In the rear cover of an air actuator, two open channels, each 2.4 mm wide, are shut by a flat plate, and this part must keep them apart and tight at up to 0.6 MPa. Measured across from the centre and up from the actuator's base, one channel runs from -27.5, 31.5 through -17, 12 to 17, 12, and the other from 27.5, 31.5 through 24, 25 to -17, 25; a 3 mm screw at 0, 18.5 passes through the plate and is not airtight. The cover will carry a groove 1.6 mm wide and 1.15 deep wherever the seal runs, wider where beads merge, the air is filtered and slightly greasy, assembly is by robot, and the need is 12,000 a year.

There are three things to fence off: two channels at different pressures, and a screw hole through which either could leak. A single nitrile moulding makes three rooms, one round each channel and one round the screw between them. Neighbouring rooms share a bead, which saves width and leaves one piece to lay in.

The bead's centre line keeps 3 mm from the channels' centre lines. With a 1.2 mm half channel and a 0.8 mm half groove, 1 mm of metal remains between them.

The bead is 1 mm wide and 1.5 high. The plate presses it down to 1.15 mm, a squeeze of 23%, and the wider groove takes up the bulge. At one corner, near 20, 14, the screw's room parts from the round end of the lower channel's room, and the rubber between them is a web up to 2.9 mm across. Widening the groove with it, by the same 0.3 mm a side, is not enough: 2.9 x 1.5 mm of rubber then meets 3.5 x 1.15 mm of groove, which is 108% full, against 82% along the bead, and the web could hold the plate off. So the seal as drawn is not sure to be tight, and its outline must change. The screw's room must reach down between that round end and the outer bead, in seal and groove alike, so that a 1 mm bead follows the round end. The web then shrinks to 1.5 mm, where the two beads meet, and fills at most 93% of its groove. The section is a plain rectangle, so the seal lifts easily from a flat mould.

The model, in CadQuery:

```python
"""Passage seal."""

import math
import cadquery as cq

WIDTH = 70
BORE_Z = 18.5
PASSAGE_Y = 27.5
PASSAGE_Z = 31.5
CHANNEL_OFF = 6.5
CHANNEL_END = 17
BEAD_W = 1
BEAD_H = 1.5
LOOP_R = 3


def run(a, b, width):
    """A round-ended strip from a to b."""
    angle = math.degrees(math.atan2(b[1] - a[1], b[0] - a[0]))
    return (
        cq.Workplane("XY")
        .center((a[0] + b[0]) / 2, (a[1] + b[1]) / 2)
        .slot2D(math.dist(a, b) + width, width, angle)
        .extrude(BEAD_H)
    )


def leg(side, z):
    """The point at that height on the slanted line from a channel's outer end down to the lower channel's level. The right channel leaves that line at 25."""
    low = BORE_Z - CHANNEL_OFF
    return side * (CHANNEL_END + (PASSAGE_Y - CHANNEL_END) * (z - low) / (PASSAGE_Z - low)), z


def between_legs(top):
    """The area between the slanted lines, from the lower channel's level up to top."""
    low = BORE_Z - CHANNEL_OFF
    return (
        cq.Workplane("XY")
        .polyline([leg(-1, low), leg(1, low), leg(1, top), leg(-1, top)])
        .close()
        .extrude(BEAD_H)
    )


def passage_band(width):
    """A loop round each crossing channel, and one round the inner plate's screw between them."""
    low, high, outer, inner = BORE_Z - CHANNEL_OFF, BORE_Z + CHANNEL_OFF, 2 * LOOP_R + width, 2 * LOOP_R - width
    rooms = (
        run(leg(1, low), leg(1, PASSAGE_Z), inner)
        .union(between_legs(high + inner / 2))
        .cut(run(leg(-1, low), leg(-1, PASSAGE_Z), outer))
        .cut(cq.Workplane("XY").center(0, low).rect(WIDTH, outer).extrude(BEAD_H))
        .cut(cq.Workplane("XY").center(0, high - LOOP_R).rect(WIDTH, width).extrude(BEAD_H))
        .union(run(leg(-1, low), leg(-1, PASSAGE_Z), inner))
        .union(run(leg(-1, low), leg(1, low), inner))
    )
    band = between_legs(high + outer / 2).union(run(leg(-1, low), leg(1, low), outer))
    for side in (1, -1):
        band = band.union(run(leg(side, low), leg(side, PASSAGE_Z), outer))
    return band.cut(rooms)


result = passage_band(BEAD_W)
```
